A folded sheet-steel cabinet for a vehicle's power electronics is open at both ends. This part closes the end that faces the battery; 18 are needed a year. Inside, the cabinet is 596 mm wide and 294 mm high from its floor to the lips turned in at the top, and all its folds have an inner radius of 2.5 mm. The lips are 2 mm thick and reach 35 mm inward from the cabinet's outside; a lid lies on them, and its skirt hangs 20 mm down outside. Two battery cables of 13 mm come straight across from the terminals, 53 mm either side of the middle and 169 mm above the cabinet's floor. A charging cable of 16 mm enters at the same height, 170 mm to one side. Their grommets need 25 mm holes. Paint drips and damp must stay out.

The end is a flat sheet that stands inside the folded shell, so its outline follows the inside: 596 x 294 mm, with corners of 2.5 mm that fill the folds. Its edges then lie against the shell's floor, walls and lips and can be welded there without filler pieces. Between the lips, though, the upper edge is free over 530 mm and ends 2 mm under the lid. The lid's skirt keeps drips out of this slit but not damp, so I ask the lid's designer for a strip of closed-cell foam 530 mm long, 10 mm wide and 4 mm thick, stuck under the painted lid above this edge. The edge then squeezes it to 2 mm when the lid is screwed down, and the slit is closed. The lid doesn't have this strip yet, and until it does, damp can get in here.

I take 2 mm DC01, which welds cleanly and is powder coated together with the cabinet. The three 25 mm holes lie in one row, 169 mm above the lower edge, at 53 mm either side of the middle and at 170 mm. The heavy battery cables therefore run level from the terminals and don't pull on their grommets. There are no folds; the laser cuts outline and holes in one go.

The part in FreeCAD (millimetres):

```python
"""Cabinet end."""

import FreeCAD as App
import Part
from FreeCAD import Vector

CABLE_HOLE = 25
CABINET_W = 600
CABINET_H = 298
CABINET_T = 2
CABINET_BEND = 2.5
CABINET_Z = 245
TRAY_Z = 60
TRAY_T = 5
BLOCK = (176, 296, 333)
POLE_OFF = 95
BLOCK_TOP = TRAY_Z + TRAY_T + BLOCK[2]
LINK_Z, LINK_Y = BLOCK_TOP + 18, BLOCK[1] / 2 - POLE_OFF
END_HOLE_Y = (-LINK_Y, LINK_Y, 170)


def end_plate(width, height, t, radius, holes=()):
    """Closes a trough: it stands in the trough's bends, with its lower edge on y = 0."""
    end = Part.makeBox(width, height, t, Vector(-width / 2, 0, 0))
    end = end.makeFillet(radius, [e for e in end.Edges if e.BoundBox.ZLength > t / 2])
    for x, y, d in holes:
        end = end.cut(Part.makeCylinder(d / 2, t + 2, Vector(x, y, -1)))
    return end


spots = [(y, LINK_Z) for y in END_HOLE_Y]

holes = [(y, z - CABINET_Z - CABINET_T, CABLE_HOLE) for y, z in spots]

# Between the lips the upper edge stops 2 mm under the lid, to squeeze the foam strip that the lid still needs
result = end_plate(CABINET_W - 2 * CABINET_T, CABINET_H - 2 * CABINET_T, CABINET_T, CABINET_BEND, holes)
Part.show(result)
```
